Holds a welding torch's contact tip and feeds it with 300 A. Datum: the end face of the copper tube behind it; distances run forward.

- Tube: 10 mm outside, 6 mm bore, M10 x 1 thread on its last 10 mm.
- It must be fitted from the front, down a straight jacket lined to 13 mm bore as far as 40 mm.
- Ceramic ring: 12.6 mm bore, from 40 to 57.5 mm; this part must hold it in place.
- Contact tip: M8, shank 9 mm long, seated at 98 mm.
- Gas nozzle round it: 21 mm bore as far as 90 mm, then narrowing to 19.7 mm at 98 mm.
- A liner 4 mm across runs through to the tip. The gas arrives round it and must leave into the nozzle, in front of the ceramic.
- Hot and spattered; removed for repair.
- 300 a year.

Current and heat both leave through this piece, so it is turned from solid copper.

A slim stem of 12.5 mm passes the 13 mm lining and the ceramic. At 58 mm it steps up to 15 mm, and that shoulder keeps the ceramic from sliding forward. The 15 mm head leaves 3 mm all round to the nozzle for the gas, and 2.4 mm at its front end.

At the rear, a threaded socket 8 mm deep takes the tube. The holder is screwed tight against the tube's end face, so that current crosses there as well as in the thread.

Against a plain floor the last turn of thread can't be cut in full, and the tube would jam about 1 mm short of the face. So the socket has a groove 10.3 mm across and 2.5 mm wide at its floor. With 0.5 mm of lead-in at the mouth, that leaves 5 mm of full thread. The thinnest section is round the groove: π/4 x (12.5² - 10.3²) = 39 mm², or 7.6 A/mm².

The bore is 6 mm, like the tube's. A 3 mm hole right across the head at 75 mm lets the gas out on two sides, and a pin spanner grips in it for tightening. The front is tapped M8, 12 mm deep, for the tip's 9 mm shank.

CAD program (build123d, mm):

```python
"""Tip holder. Its stem goes down the jacket's straight end, and is screwed tight against the end face of the current tube.

z runs forward; that end face, the brief's datum, lies at z = -18.
"""

from build123d import *

LEAD = 0.5
NECK_END = 38
HOLDER_L = 80
CURRENT_D = 10
CURRENT_TAIL = 20
HOLDER_FROM, HOLDER_D, HOLDER_BORE, STEM_D, STEM_SOCKET = 40, 15, 6, 12.5, 8
RELIEF_D, RELIEF_W = 10.3, 2.5  # groove at the socket's floor, so that the tube's end face seats before its thread jams
GAS_HOLE_Z = 57
WAYS = {"+X": (1, 0, 0), "-X": (-1, 0, 0), "+Y": (0, 1, 0), "-Y": (0, -1, 0), "+Z": (0, 0, 1), "-Z": (0, 0, -1)}
HERE = Location()
CENTRE = [(0, 0)]
CUT = Mode.SUBTRACT


def seat(way, x=0, y=0, z=0):
    """A face through (x, y, z) that looks that way. Its own x is the part's x, or the part's y on side faces."""
    return Location(Plane((x, y, z), x_dir=(0, 1, 0) if "X" in way else (1, 0, 0), z_dir=WAYS[way]))


def up(z):
    return Pos(0, 0, z)


def outline(points):
    """A sketch through corners (x, y) or (x, y, fillet radius)."""
    with BuildSketch() as sketch:
        with BuildLine():
            Polyline(*[p[:2] for p in points], close=True)
        make_face()
        for p in points:
            if len(p) > 2:
                fillet(sketch.vertices().sort_by_distance((*p[:2], 0))[0], p[2])
    return sketch.sketch


def turned(profile, at=HERE, mode=Mode.ADD):
    """Revolves corners (radius, z) about a seat's axis."""
    revolve(at * (Plane.XZ * outline(profile)), Axis.Z.located(at), mode=mode)


def rod(d, z0, z1, at=HERE, points=CENTRE, mode=Mode.ADD):
    with Locations(*[at * Pos(x, y, (z0 + z1) / 2) for x, y in points]):
        Cylinder(d / 2, abs(z1 - z0), mode=mode)


def drill(at, points, d, depth):
    rod(d, -depth, 0, at, points, CUT)


CURRENT_TO = CURRENT_TAIL - NECK_END
STEM_FROM = CURRENT_TO - STEM_SOCKET


def by_diameter(*steps):
    return [(d / 2, z) for d, z in steps]


TIP_HOLDER = by_diameter((HOLDER_BORE, CURRENT_TO), (RELIEF_D, CURRENT_TO), (RELIEF_D, CURRENT_TO - RELIEF_W), (CURRENT_D, CURRENT_TO - RELIEF_W),
                         (CURRENT_D, STEM_FROM + LEAD), (CURRENT_D + 1, STEM_FROM), (STEM_D - 0.6, STEM_FROM), (STEM_D, STEM_FROM + 1),
                         (STEM_D, HOLDER_FROM), (HOLDER_D, HOLDER_FROM), (HOLDER_D, HOLDER_L - 1), (HOLDER_D - 2, HOLDER_L), (HOLDER_BORE, HOLDER_L))

with BuildPart() as holder:
    turned(TIP_HOLDER)
    drill(up(HOLDER_L), CENTRE, 8, 12)
    drill(up(HOLDER_L), CENTRE, 6.8, 14)
    drill(seat("+X", HOLDER_D / 2, 0, GAS_HOLE_Z), CENTRE, 3, HOLDER_D)  # shielding gas leaves here, and a pin spanner grips here

result = holder.part
```
